Outboard of the right aileron, the last stretch of wing has no foam inside. One piece must hold its skin, end the spar, carry the aileron's outer hinge and take a removable tip cap. Use x outward from the foam's end, y from the leading edge, z from the underside.

- Wing section: 160 mm chord, 18.2 high; the skin is 0.5 mm, bonded on, and ends at x 32.
- The 14 mm spar tube ends at x 20, at y 46, z 9.
- The aileron turns on a 2 mm carbon rod at y 120, z 5.1. The rod runs on past x 32 into the cap and must come out that way.
- The cap is held by two M2 screws from outside, at y 46, z 9 and at y 102, z 6.8.
- The aileron's air load is about 5 N, shared by three hinges.
- Mass at the tip should be small.
- Needed: 200 a year.

This piece is mostly a skin support 32 mm long, so it should be mostly air. Sintered PA12 allows a thin rim with stiff bridges only where something is fixed.

Four pockets run right through. They leave a rim of about 1 mm under the skin and three bridges: 18 mm wide at the spar, 6 at the rear cap screw and 6 at the hinge.

The spar's bore is 14.2 mm and 21 deep, so it stops short of the outer face. The solid end holds the front cap screw's insert on the spar's own axis. Both insert holes are 3 mm, 5 deep.

The hinge load is under 2 N, so the nylon itself can be the bearing. The first 10 mm are reamed to 2.03 for a close fit. Beyond that the hole opens to 2.3, which spares a long ream and lets the rod be drawn out.

The part in CadQuery (millimetres):

```python
"""Right tip rib, drawn as the left one and mirrored. Here x starts at the aircraft's middle and runs to the left wing: the foam ends at x -760, the skin at -792."""

from math import cos, radians, sin
import cadquery as cq

GLUE, GAP, RUN = 0.05, 0.2, 0.03  # bond line; play between printed pieces; play of a reamed pivot
CHORD = 160
SKIN_T, BEND_FLAT = 0.5, 0.6
WING_ARCS = [(100, 6), (12, 19), (2.2, 105), (20, 22), (50, 16), (110, 12), (365, 13)]  # radius and angle, from the underside round the nose
SKIN_END = 792
SPAR = (46, 9)
SPAR_D = 14
SPAR_END = 780
AILERON_X = (430, 760)
HINGE = (120, 5.1)
HINGE_ROD = 2
CORE_INSET = SKIN_T + GLUE
HINGE_BORE = HINGE_ROD + RUN


def hole(x, places, d, depth, lead=0):
    """Flat-ended holes along x, with a lead-in or countersink of 90 degrees."""
    tool = cq.Workplane("YZ", origin=(x, 0, 0)).pushPoints(places).circle(d / 2).extrude(depth)
    if lead:
        for place in places:
            tool = tool.union(
                cq.Workplane(obj=cq.Solid.makeCone(d / 2 + lead, d / 2, lead, cq.Vector(x, *place), cq.Vector(1, 0, 0)))
            )
    return tool


def wing_arcs(inset=0):
    """Start, middle and end of each arc of the section, inset from the outside."""
    arcs, point, heading, nose = [], cq.Vector(0, 0), 0, 0
    outward = lambda angle: cq.Vector(-sin(radians(angle)), -cos(radians(angle)))
    for radius, angle in WING_ARCS:
        centre = point - outward(heading) * radius
        arcs.append([centre + outward(heading + angle * share) * (radius - inset) for share in (0, 0.5, 1)])
        if heading < 90 < heading + angle:
            nose = centre.x - radius
        heading += angle
        point = centre + outward(heading) * radius + outward(heading + 90) * BEND_FLAT
    return [[p - cq.Vector(nose, 0) for p in arc] for arc in arcs]


def wing_back(y, inset=0):
    """A point of the straight run from the last arc to the trailing edge."""
    start, fall = wing_arcs(inset)[-1][-1], radians(sum(angle for _, angle in WING_ARCS) - 180)
    return start + cq.Vector(cos(fall), -sin(fall)) * ((y - start.x) / cos(fall))


def wing_prism(x, inset, end=CHORD - 5, y=None):
    """The section along x, inset from the outside; y keeps a stretch of the chord."""
    plane = cq.Workplane("YZ", origin=(x[0], 0, 0))
    section = plane.moveTo(end, inset)
    for start, middle, stop in wing_arcs(inset):
        section = section.lineTo(start.x, start.y).threePointArc(middle, stop)
    back = wing_back(end, inset)
    prism = section.lineTo(back.x, back.y).close().extrude(x[1] - x[0])
    if y:
        stretch = plane.center(sum(y) / 2, 0).rect(y[1] - y[0], CHORD).extrude(x[1] - x[0])
        prism = prism.intersect(stretch)
    return prism


CAP_SCREWS = [SPAR, (102, 6.8)]
HINGE_LAND = 10


def make_left_tip_rib():
    x = (AILERON_X[1], SKIN_END)
    part = wing_prism(x, CORE_INSET)
    for y in ((9, 37), (55, 99), (105, 117), (123, 140)):
        part = part.cut(wing_prism(x, 1.6, 142, y))
    return (
        part.cut(hole(x[0], [SPAR], SPAR_D + GAP, SPAR_END - x[0] + 1, 0.4))
        .cut(hole(x[0], [HINGE], HINGE_BORE, HINGE_LAND))
        .cut(hole(x[0] + HINGE_LAND, [HINGE], HINGE_ROD + 0.3, x[1] - x[0]))
        .cut(hole(x[1], CAP_SCREWS, 3, -5))
    )


result = make_left_tip_rib().mirror("YZ")
```
